Service staff open a pipe union by hand, often in wet gloves. This nut clamps the flange of the upper half onto the lower half. Heights are from the face where the halves meet.

- Lower half: collar with external Tr 60 × 3 thread, from 0 down to −11.
- Upper half: flange 55 mm across, its edges chamfered 1 mm, top at 10; above it a neck of 46.
- Spanner flats begin at 16 and must stay free when the nut is tight.
- Undone, the nut must slide up the neck past arms 45.5 across. A tube nut 49.4 across stops it at 27.8, and by then it must be off the thread.
- Torque 15 N m, which gives about 1,700 N of clamp.
- At most 80 mm across.
- 0 to 50 °C, splashes of dilute chemicals, no metal or grease.
- 5,000 a year, cheaply made.

It meets only splashes of dilute chemicals, so PVC will do, moulded on a core that unscrews. At 70 mm across it gives the hand a good lever and stays 10 under the limit.

The nut is 27 high and fills the space from −11 to 16. Its thread overlaps the collar by 10 mm, so it is free after 10 of the 11.8 mm it can rise. The 46.4 hole passes neck and arms but not the tube nut, so the nut can't get lost. The ledge above the flange is 6 thick, with a 1.5 radius at its root, where bending is worst. Behind the thread the wall is 3.8 mm at the flutes, and 1,700 N puts under 2.3 MPa on it.

Twelve shallow flutes give wet gloves a hold. They are open at the top, so they leave the mould along its draw without slides.

The model, in FreeCAD:

```python
"""Ring nut. Z = 0 is its lower rim, 11 below the face where the halves meet."""

from math import radians, tan

import FreeCAD as App
import Part
from FreeCAD import Vector

DRAFT = 0.6
SLOPE = tan(radians(DRAFT))
UNION_D = 60
RING_D = 70
RING_H = 27
RING_HOLE_D = 46.4
BAND_H, BAND_EDGE = 16.7, 0.5
SHELL_D, SHELL_H = 67.8, 18
DOME_FOOT_D, DOME_TOP_D, DOME_R = 66.6, 59, 4.5
FLUTES, FLUTE_W, FLUTE_Z, FLUTE_R, LAND_R = 12, 6.4, 2.5, 1.3, 0.8
LEAD_IN, RING_THREAD_TOP, LEDGE_Z, LEDGE_R = 1, 12.5, 21, 1.5
FLANGE_D = 55
AXIS = Vector(0, 0, 1)


def polygon(points):
    return Part.Face(Part.makePolygon(points + points[:1]))


def turned(profile):
    """Revolve a profile of (radius, z) points about Z."""
    return polygon([Vector(r, 0, z) for r, z in profile]).revolve(Vector(), AXIS, 360)


def rim(shape, r, z):
    """The circular edges of radius r at height z."""
    return [e for e in shape.Edges if type(e.Curve) is Part.Circle
            and abs(e.Curve.Radius - r) < 0.01 and abs(e.Curve.Center.z - z) < 0.01]


band, shell, thread, recess = RING_D / 2, SHELL_D / 2, UNION_D / 2, FLANGE_D / 2 + 0.5

# grip band
nut = turned([(shell - 1, 0), (band, 0), (band - BAND_H * SLOPE, BAND_H), (shell - 1, BAND_H)])

foot = FLUTE_W / 2
top = foot + BAND_H * SLOPE
flute = polygon([
    Vector(thread, -foot, FLUTE_Z),
    Vector(thread, foot, FLUTE_Z),
    Vector(thread, top, FLUTE_Z + BAND_H),
    Vector(thread, -top, FLUTE_Z + BAND_H),
]).extrude(Vector(band - thread + 1, 0, 0))
flute = flute.makeFillet(FLUTE_R, [e for e in flute.Edges
                                   if abs(e.CenterOfMass.z - FLUTE_Z) < 0.01 and abs(e.CenterOfMass.y) > 1])
nut = nut.cut([flute.rotated(Vector(), AXIS, i * 360 / FLUTES) for i in range(FLUTES)])
nut = nut.makeFillet(LAND_R, [e for e in nut.Edges
                              if type(e.Curve) is Part.Line and e.CenterOfMass.z > BAND_H - 0.01])

# shell, dome, ledge and thread
section = turned([
    (thread + 0.8, 0), (shell, 0), (shell - SHELL_H * SLOPE, SHELL_H), (DOME_FOOT_D / 2, SHELL_H),
    (DOME_TOP_D / 2, RING_H), (RING_HOLE_D / 2, RING_H),
    (RING_HOLE_D / 2 + (RING_H - LEDGE_Z) * SLOPE, LEDGE_Z), (recess, LEDGE_Z),
    (recess + 0.2, RING_THREAD_TOP + 1), (thread, RING_THREAD_TOP), (thread, LEAD_IN),
])
section = section.makeFillet(DOME_R, rim(section, DOME_TOP_D / 2, RING_H))
section = section.makeFillet(LEDGE_R, rim(section, recess, LEDGE_Z))
nut = nut.fuse(section).removeSplitter()

probe = Part.Vertex(band, 0, FLUTE_Z / 2)
grip = min(nut.Faces, key=lambda f: f.distToShape(probe)[0])
nut = nut.makeFillet(BAND_EDGE, [e for e in grip.Edges if e.CenterOfMass.z > FLUTE_Z - 0.1])

result = nut
Part.show(result)
```
